Here is the end plate where a drone's detachable wing meets the fuselage. It stands upright against the fuselage's side, although the wing rises by 2.3 degrees. The datum is the leading edge; sizes run aft and up.

The wing's section has a 505 mm chord. Its outer faces are 47.0 above and 28.3 below the datum at the spar, 152 aft. The skins are 0.8 mm thick. A nose rod of 20.4 mm diameter is centred 11 aft, and two spar caps, 20 wide and 8 deep, lie under the skins at 152.

A 43 mm sleeve for the joining tube passes at 183 aft, 18.5 up. Two 10 mm locating pins sit at 60 and 345 aft, both 4 up. A 20 mm electrical plug sits at 232 aft, 8 up. In a 3 g gust the wing tries to twist with 40 N m, which the pins must hold. One part should serve both wings, so that makes 24 a year.

Forty newton-metres over the 285 mm between the pins is 140 N on each. In a 6 mm plate, a 10 mm pin bears on 60 mm², so the wood sees 2.3 MPa. I therefore use 6 mm plywood and leave the plate solid, without lightening holes.

Laser cutting puts outline and holes in one setting, so the pins, the sleeve and the plug agree with the fuselage. The pin holes are 10.1 mm, as they set the wing's angle. Sleeve and plug get 0.2 mm of play.

The outline lies 0.95 mm inside the wing's surface: 0.8 for the skin and 0.15 because the plate stands upright in a sloping wing. Over half its thickness, 2.3 degrees make 0.12 mm. It is notched for the nose rod and both spar caps, and ends 490 mm aft, inside the thin trailing edge. Turned round, the same plate fits the other wing.

The model, in FreeCAD:

```python
"""Root rib."""

import math
import FreeCAD as App
import Part
from FreeCAD import Vector

SKIN = 0.8
PLATE = 6
FIT = 0.2
HALF = 122
WING_X = 242
WING_Z = 46
CHORD = 505
DIHEDRAL = 2.3
INCIDENCE = 2
NOSE_R, LAND = 11, 1.2  # LAND: the flat between two arcs of a skin
FOIL = {1: ([(NOSE_R, 30), (32, 27), (95, 13), (314, 20)], -180, (850, 10.62)),
        -1: ([(NOSE_R, 50), (48, 23), (180, 11), (480, 6)], -200, (400, 5.48))}
SPAR_X = -152
CAP_WIDTH = 20
CAP_DEPTH = 8
SLEEVE_D = 43
SLEEVE_AT = (-183, 18.6)
PIN_D = 10
PIN_AT = [(-60, 4), (-345, 4)]
PLUG_D = 20
PLUG_AT = (-232, 8)
ROOT_GAP = 0.3


def sin(a):
    return math.sin(math.radians(a))


def cos(a):
    return math.cos(math.radians(a))


def tan(a):
    return math.tan(math.radians(a))


def panel(x0, x1, z0, z1):
    """A rectangular cutter through the plate, by its limits."""
    return Part.makeBox(abs(x1 - x0), 2 * PLATE, abs(z1 - z0), Vector(min(x0, x1), -PLATE, min(z0, z1)))


def holes(points, d):
    """Cutters for round holes through the plate."""
    return [Part.makeCylinder(d / 2, 2 * PLATE, Vector(x, -PLATE, z), Vector(0, 1, 0)) for x, z in points]


def walk(path, offset=0):
    """The straights (a, b) and arcs (a, middle, b) of a path (start, heading, steps), offset to its left.
    A step is a length, or (radius, angle) with left turns positive."""
    start, heading, steps = path
    left = lambda h: Vector(-sin(h), 0, cos(h))
    here, out = Vector(start[0], 0, start[1]), []
    for step in steps:
        if isinstance(step, tuple):
            r, angle = math.copysign(step[0], step[1]), step[1]
            centre = here + left(heading) * r
            out.append([centre - left(heading + angle * k) * (r - offset) for k in (0, 0.5, 1)])
            heading += angle
            here = centre - left(heading) * r
        else:
            ahead = here + left(heading - 90) * step
            out.append([p + left(heading) * offset for p in (here, ahead)])
            here = ahead
    return out


def curves(segments):
    return [(Part.LineSegment(*s) if len(s) == 2 else Part.Arc(*s)).toShape() for s in segments]


def between(a, b):
    """The face between two runs of segments that go the same way."""
    return Part.Face(Part.Wire(curves([*a, [a[-1][-1], b[-1][-1]], *(s[::-1] for s in b[::-1]), [b[0][0], a[0][0]]])))


def skin_path(face):
    """The upper (1) or lower (-1) wing skin's outer face from nose to trailing edge, drawn bulging upward."""
    arcs, flat_end, aft = FOIL[face]
    steps = [s for arc in arcs for s in (LAND, arc)][1:]
    end = lambda: walk(((0, 0), 90, steps))[-1][-1].x
    steps += [end() - flat_end, aft]
    return (0, 0), 90, [*steps, (end() + CHORD) / cos(aft[1])]


def skin_run(face, depth=0):
    return [[Vector(p.x, 0, face * p.z) for p in s] for s in walk(skin_path(face), depth)]


def skin_z(face, x, depth=0):
    """Height of a wing skin on its rear straight."""
    a, b = skin_run(face, depth)[-1]
    return a.z + (b.z - a.z) * (x - a.x) / (b.x - a.x)


def spar_z(face, depth=0):
    """Height of a wing skin on its flat over the spar."""
    return skin_run(face, depth)[-3][0].z


WING = App.Placement(Vector(WING_X, HALF, WING_Z),
                     App.Rotation(Vector(1, 0, 0), DIHEDRAL) * App.Rotation(Vector(0, 1, 0), -INCIDENCE))
ROOT = App.Placement(Vector(WING_X, HALF + ROOT_GAP + PLATE / 2, WING_Z + (ROOT_GAP + PLATE / 2) * tan(DIHEDRAL)),
                     App.Rotation(Vector(0, 1, 0), -INCIDENCE))
SLEEVE = WING.multVec(Vector(SLEEVE_AT[0], 0, SLEEVE_AT[1]))
WEB_Z = spar_z(-1, SKIN + CAP_DEPTH), spar_z(1, SKIN + CAP_DEPTH)


def rib_blank(depth, rear):
    """A rib plate: under the skins, notched for the nose dowel and the spar caps."""
    runs = []
    for face in (1, -1):
        run = skin_run(face, depth)
        runs.append([*run[1:-1], [run[-1][0], Vector(rear, 0, skin_z(face, rear, depth))]])
    profile = between(*runs)
    profile.translate(Vector(0, -PLATE / 2, 0))
    notches = [panel(0, -NOSE_R - 3, -30, 30)]
    notches += holes([(-NOSE_R, 0)], 2 * (NOSE_R - SKIN) + 2 * FIT)
    for z, out in zip(WEB_Z, (-60, 60)):
        notches.append(panel(SPAR_X - CAP_WIDTH / 2 - FIT, SPAR_X + CAP_WIDTH / 2 + FIT,
                             z - math.copysign(depth - SKIN, out) * 2, out))
    blank = profile.extrude(Vector(0, PLATE, 0))
    for notch in notches:
        blank = blank.cut(notch)
    return blank


sleeve = ROOT.inverse().multVec(SLEEVE)
rib = rib_blank(SKIN + 0.15, -CHORD + 15)
for hole in [*holes([(sleeve.x, sleeve.z)], SLEEVE_D + FIT),
             *holes(PIN_AT, PIN_D + 0.1),
             *holes([PLUG_AT], PLUG_D + FIT)]:
    rib = rib.cut(hole)

result = rib.removeSplitter()
Part.show(result)
```
